- 16,000 a year, for the propeller hubs of a cargo drone.
- It keeps two flat hub plates 12.0 mm apart, so that the blades between them can swing without being pinched.
- Four M5 screws on a 40 mm circle pass through plates and spacer. Each is tightened to about 6 kN.
- Two blades pivot 48 mm either side of the centre, on a line midway between the screws. Their round roots have a radius of 21 mm. They must fold by 110° backward and 115° forward.
- It turns at up to 2,500 rpm, in rain.
- The blades' pull goes into the plates, not into this piece.

The spacer only takes the screws' clamping force and sets a height, so it needs material round the screws and little elsewhere. I die-cast it in A380 and use it without machining.

Four bosses, 12.5 mm across, are joined by a ring 35 mm across with a wall of 3 to 4 mm. At a boss's thinner end about 78 mm² carries 6 kN, which is 77 MPa, under half of the alloy's yield.

The screw holes are cast with draft, from 6.5 mm down to 5.45 mm, and still clear an M5 screw. The open middle saves mass.

The ring stays 9.5 mm from the blades' round roots. Between the bosses it leaves the shanks room to fold. All draft runs along the axis, so a plain two-part die releases it. It is painted against the rain, with both flat end faces masked: 6 kN stretches the screws by only about 0.05 mm, so paint creeping under their clamp would slacken them.

CAD program (build123d, mm):

```python
"""Hub spacer."""

import math
from build123d import *

HUB_PCD = 40
BLADE_ROOT_T = 10.8
WASHER_T = 0.5
HUB_GAP = BLADE_ROOT_T + 2 * WASHER_T + 0.2  # a disc spring takes up this play and presses on the blade with 250 N
CUT = Mode.SUBTRACT
UP = (0, 0, 1)


def sin(degrees):
    return math.sin(math.radians(degrees))


def cos(degrees):
    return math.cos(math.radians(degrees))


def tan(degrees):
    return math.tan(math.radians(degrees))


def circle_of(count, pcd, first=45):
    return [(pcd / 2 * cos(first + k * 360 / count), pcd / 2 * sin(first + k * 360 / count)) for k in range(count)]


def box(x0, x1, y0, y1, r=0):
    return [(x0, y0, r), (x1, y0, r), (x1, y1, r), (x0, y1, r)]


def rect(w, h, r=0, x=0, y=0):
    return box(x - w / 2, x + w / 2, y - h / 2, y + h / 2, r)


def outline(points, inset=0):
    """A sketch through corners (x, y) or (x, y, radius), drawn inset inside them."""
    if sum(a[0] * b[1] - a[1] * b[0] for a, b in zip(points, points[1:] + points[:1])) < 0:
        points = points[::-1]
    corners = []
    for before, here, after in zip(points[-1:] + points[:-1], points, points[1:] + points[:1]):
        into, out = (Vector(here[:2]) - Vector(before[:2])).normalized(), (Vector(after[:2]) - Vector(here[:2])).normalized()
        turn = math.atan2(into.cross(out).Z, into.dot(out))
        inward = Vector(UP).cross(into + out).normalized()
        tip = Vector(here[:2]) + inward * (inset / math.cos(turn / 2))
        radius = max(here[2] - math.copysign(1, turn) * inset, 0.3) if len(here) > 2 and here[2] else 0
        run = radius * abs(math.tan(turn / 2))
        corners.append([tip - into * run, tip + inward * math.copysign(radius / math.cos(turn / 2) - radius, turn), tip + out * run] if radius else [tip])
    with BuildSketch(mode=Mode.PRIVATE) as sketch:
        with BuildLine():
            for corner, following in zip(corners, corners[1:] + corners[:1]):
                if len(corner) == 3:
                    ThreePointArc(*corner)
                if (following[0] - corner[-1]).length > 1e-6:
                    Line(corner[-1], following[0])
        make_face()
    return sketch.sketch.face()


def level(axis, at):
    """The sketch plane square to an axis; its coordinates are the other two axes in their order."""
    return {"X": Plane.YZ.offset(at), "Y": Plane.XZ.offset(-at), "Z": Plane.XY.offset(at)}[axis]


def pad(outlines, start, stop, draft=0, axis="Z", mode=Mode.ADD, inset=0):
    """Extrudes one outline or several from start to stop; with draft they narrow toward stop."""
    outlines = outlines if isinstance(outlines[0], list) else [outlines]
    way = Vector(*(float(axis == name) for name in "XYZ")) * math.copysign(1, stop - start)
    faces = [level(axis, start) * outline(points, inset) for points in outlines]
    extrude([face if face.normal_at().dot(way) > 0 else -face for face in faces], abs(stop - start), taper=draft, mode=mode)


def posts(spots, d, start, stop, draft=0, axis="Z", mode=Mode.ADD):
    """Round bosses or holes from start to stop; with draft they narrow toward stop."""
    way = Vector(*(float(axis == name) for name in "XYZ")) * (stop - start)
    with Locations(*(Plane(level(axis, start).from_local_coords(tuple(spot)), z_dir=way) for spot in spots)):
        if draft:
            Cone(d / 2, d / 2 - way.length * tan(draft), way.length, align=(Align.CENTER, Align.CENTER, Align.MIN), mode=mode)
        else:
            Cylinder(d / 2, way.length, align=(Align.CENTER, Align.CENTER, Align.MIN), mode=mode)


def disc(d, start, stop, draft=0, axis="Z", mode=Mode.ADD):
    posts([(0, 0)], d, start, stop, draft, axis, mode)


SPACER_GATE = (20.5, 14)

with BuildPart() as spacer:
    disc(35, 0, HUB_GAP, 1.5)
    posts(circle_of(4, HUB_PCD), 12.5, 0, HUB_GAP, 1.5)
    pad(rect(2, 4, 0, SPACER_GATE[0] - 1, SPACER_GATE[1]), 0, 2)  # land of the gate
    disc(28, HUB_GAP, 0, 3, mode=CUT)
    posts(circle_of(4, HUB_PCD), 6.5, HUB_GAP, 0, 2.5, mode=CUT)

result = spacer.part
```
